A pump motor's terminal box has two joints, one against the motor frame and one under the lid, and the same seal is to serve both, which makes 6,000 a year for 3,000 pumps. Each joint measures 62 × 90 mm and closes on round stops 8 mm across, four of them centred 24.5 mm across and 38.5 mm along from the middle, that hold the faces 1.2 mm apart. The narrowest rim is the lid's, 2 mm wide and filled out to 13.5 mm square at the corners; at the frame the seal must also clear three more stops, at (±8, −8) and (19, 19), and a 21 mm grommet, −6 mm across and 29 mm along from the middle, and the air round the box carries oily coolant mist.

The stops fix the gap, so the sheet's thickness sets the squeeze: 1.5 mm pressed to 1.2 is 20%, however hard the screws are tightened. NBR stands up to oily coolant. A flat shape needs only a steel-rule die, which suits 6,000 a year.

Four 8.4 mm holes drop over the corner stops with 0.2 mm to spare all round, so the stops also locate the gasket. The corners widen round these holes and keep at least 2 mm of rubber beside them.

Along the sides the strip is 3.7 mm wide, though the lid's rim is only 2. The extra width lies inside the box, where it makes the strip less limp to lay and keeps rubber under the whole inner edge of the rim.

The middle is open and clears the grommet by 1.5 mm. The outline is the same either way round and either way up, so the gasket can't be fitted wrongly.

CAD program (CadQuery, mm):

```python
"""Box gasket."""

import cadquery as cq

BOX_W = 62
BOX_L = 90
BOX_R = 5
LID_SCREWS = [(x, y) for x in (-24.5, 24.5) for y in (-38.5, 38.5)]
GASKET_T = 1.5
STOP_D = 8
BOX_CORNER = 13.5


def box_room(wall):
    """The inside of the terminal box, clear of the four screw corners."""
    corners = (
        cq.Workplane("XY")
        .rarray(BOX_W, BOX_L, 2, 2)
        .rect(2 * BOX_CORNER, 2 * BOX_CORNER)
        .extrude(GASKET_T)
        .edges("|Z")
        .fillet(6)
    )
    return (
        cq.Workplane("XY")
        .rect(BOX_W - 2 * wall, BOX_L - 2 * wall)
        .extrude(GASKET_T)
        .cut(corners)
        .edges("|Z")
        .filter(
            lambda e: abs(e.Center().x) > BOX_W / 2 - wall - 0.1
            or abs(e.Center().y) > BOX_L / 2 - wall - 0.1
        )
        .fillet(1.5)
    )


gasket = (
    cq.Workplane("XY")
    .rect(BOX_W - 0.6, BOX_L - 0.6)
    .extrude(GASKET_T)
    .edges("|Z")
    .fillet(BOX_R)
    .cut(box_room(4))
)
stops = (
    cq.Workplane("XY")
    .pushPoints(LID_SCREWS)
    .circle(STOP_D / 2 + 0.2)
    .extrude(GASKET_T)
)

result = gasket.cut(stops)
```
